The hollow base of a bench robot is open underneath. We need a lid that keeps dust out and comes off when a technician has to reach the belt inside with the robot laid down.

Take the bench surface as datum. The base stands on pads, so the underside of its foot is 3 mm up. A round recess, 194 mm across, goes up from there to a seat at 5 mm. The opening inside the seat is 177 mm across. Six M3 threads sit on a 185 mm circle, evenly spaced. A motor hangs inside, its lower end 7 mm above the bench. Nothing may touch the bench.

The lid carries no load beyond handling. Indoor use, 200 a year.

A flat disc does the whole job, so it is laser cut from 2 mm DC01 sheet and zinc plated against rust. No tool is needed, which suits 200 a year.

At 2 mm the disc fills the recess exactly and lies flush with the foot. Its top is at 5 mm, which leaves 2 mm under the motor. Button heads of M3 screws are about 1.7 mm high and stay 1.3 mm off the bench.

The disc is 193 mm across, 0.5 mm clear of the recess all round, and overlaps the seat by (193 − 177)/2 = 8 mm. The six holes are 3.4 mm on the 185 circle, with 2.3 mm of metal left outside them. They are evenly spaced, so the plate fits in any of six positions and either way up.

The part in CadQuery (millimetres):

```python
"""Bottom plate. Its underside is z = 0, which lies 3 mm above the bench."""

import cadquery as cq

CLEAR = {3: 3.4, 4: 4.5, 5: 5.5, 6: 6.6, 8: 8.4, 10: 11}
FLOOR_D, FLOOR_T, FLOOR_CIRCLE = 193, 2, 185  # bottom plate

plate = (
    cq.Workplane("XY")
    .circle(FLOOR_D / 2)
    .polarArray(FLOOR_CIRCLE / 2, 30, 360, 6)
    .circle(CLEAR[3] / 2)
    .extrude(FLOOR_T)
)

result = plate
```
